- Two of these, one each side, carry a small head that tilts a wafer for viewing.
- Datum: the tilt axis.
- A 685 bearing (5 × 11 × 5) on the axis, its inner end 19 mm from the head's mid-plane; its outer ring is bonded.
- Mounting: a vertical face 26 mm from the axis, ending 4 mm below it, with M3 screws coming through 10 and 22 mm below it, 22 mm from the mid-plane, and reaching 6 mm past the face.
- Sideways room: 18 to 29 mm from the mid-plane.
- A 4 mm pin on the head circles the axis at radius 18. Level, it stands 25° from straight down, on the mounting side, and swings toward straight down. It must move freely from 0 to 20° and be stopped by 21°.
- Load: the 4 N head on two cheeks; 0.34 N·m into the stop.
- 240 a year.

One shape serves both sides if nothing in it is handed, so the bearing seat and stop slot pass straight through a 6 mm plate, and the threads lie midway in its edge. It's milled from aluminium 6061 and anodised.

The bearing seat is 11.025 mm, which leaves a thin gap for the bonding compound. The metal round it is about 2 mm at its thinnest, and 1.7 mm at the lead-ins. From there the plate widens toward a 23 mm high mounting edge with two blind M3 threads, so the screws come from behind and nothing projects into the head's space.

The stop is an arc slot, 5 mm wide, at radius 18. Its ends meet the pin at -0.6° and 20.5°. The pin therefore stays free when the head is level and is caught just beyond 20°. The motor's full torque presses it with 0.34 / 0.018 = 19 N, little for this section. The slot's round ends suit the cutter; the outer corners are rounded only so that they aren't sharp.

The part in FreeCAD (millimetres):

```python
"""Tilt cheek. The tilt axis runs along X at y = 0, z = 190; x = 0 is the middle of the plate, and the mounting edge faces -Y."""

import math
import FreeCAD as App
import Part
from FreeCAD import Vector

LEAD = 0.3
BOND_GAP = 0.025
SEAT_685 = 11 + BOND_GAP
CHUCK_TILT = 20
TILT_Z = 190
TILT_STOP_R = 18
TILT_STOP_ANGLE = 245
TILT_STOP_D = 4
TILT_ENDS = (-0.6, CHUCK_TILT + 0.5)
SLIDE_Y = (-32, -26)
CHEEK_T = 6
BACK = (0, 1, 0)
PITCH = {2: 0.4, 2.5: 0.45, 3: 0.5, 4: 0.7, 5: 0.8, 6: 1, 8: 1.25}


def polar(r, degrees, about=(0, 0)):
    return about[0] + r * math.cos(math.radians(degrees)), about[1] + r * math.sin(math.radians(degrees))


def drill(part, points, way, d, depth):
    return part.cut([Part.makeCylinder(d / 2, depth, Vector(*p), Vector(*way)) for p in points])


def countersink(part, points, way, d, mouth):
    return part.cut([Part.makeCone(mouth / 2, d / 2, (mouth - d) / 2, Vector(*p), Vector(*way)) for p in points])


def ream(part, points, way, d, depth):
    """Holes that fit, with a lead-in."""
    part = drill(part, points, way, d, depth)
    return countersink(part, points, way, d, d + 2 * LEAD)


def tap_blind(part, points, way, d, depth):
    """Threads, and the core hole that runs on beyond them."""
    part = drill(part, points, way, d, depth)
    return drill(part, points, way, d - PITCH[d], depth + 2 * PITCH[d])


def prism(points, thickness):
    """Extrudes an outline through (y, z) or (y, z, corner radius) along X, centred on X = 0."""
    corners = [Vector(-thickness / 2, p[0], p[1]) for p in points]
    solid = Part.Face(Part.makePolygon(corners + corners[:1])).extrude(Vector(thickness, 0, 0))
    for r in sorted({p[2] for p in points if len(p) > 2}):
        middles = [Vector(0, p[0], p[1]) for p in points if p[2:] == (r,)]
        edges = [e for e in solid.Edges if any(e.CenterOfMass.distanceToPoint(m) < 1e-4 for m in middles)]
        solid = solid.makeFillet(r, edges)
    return solid


def arc_slot(centre, r, start, sweep, width, thickness):
    def at(point):
        return Vector(-thickness / 2, *point)

    end = start + sweep
    middle = start + sweep / 2
    inner, outer = r - width / 2, r + width / 2
    start_tip = polar(width / 2, start - 90, polar(r, start, centre))
    end_tip = polar(width / 2, end + 90, polar(r, end, centre))
    a, b = at(polar(outer, start, centre)), at(polar(outer, end, centre))
    c, d = at(polar(inner, end, centre)), at(polar(inner, start, centre))
    wire = Part.Wire([
        Part.Arc(a, at(polar(outer, middle, centre)), b).toShape(),
        Part.Arc(b, at(end_tip), c).toShape(),
        Part.Arc(c, at(polar(inner, middle, centre)), d).toShape(),
        Part.Arc(d, at(start_tip), a).toShape(),
    ])
    return Part.Face(wire).extrude(Vector(thickness, 0, 0))


def stop_slot(centre, r, angles, pin, thickness):
    short = math.degrees(0.5 / r)
    return arc_slot(centre, r, min(angles) + short, abs(angles[1] - angles[0]) - 2 * short, pin + 1, thickness)


CHEEK_HOLES = (168, 180)

cheek = prism([(SLIDE_Y[1], 163), (3, 163, 4), (8, TILT_Z - 6, 4), (8, TILT_Z + 7.5, 6), (-8, TILT_Z + 7.5, 6), (SLIDE_Y[1], 186)], CHEEK_T)
cheek = cheek.cut(stop_slot((0, TILT_Z), TILT_STOP_R, [TILT_STOP_ANGLE + end for end in TILT_ENDS], TILT_STOP_D, CHEEK_T))
cheek = ream(cheek, [(-CHEEK_T / 2, 0, TILT_Z)], (1, 0, 0), SEAT_685, CHEEK_T)
cheek = countersink(cheek, [(CHEEK_T / 2, 0, TILT_Z)], (-1, 0, 0), SEAT_685, SEAT_685 + 2 * LEAD)
cheek = tap_blind(cheek, [(0, SLIDE_Y[1], z) for z in CHEEK_HOLES], BACK, 3, 7)

result = cheek
Part.show(result)
```
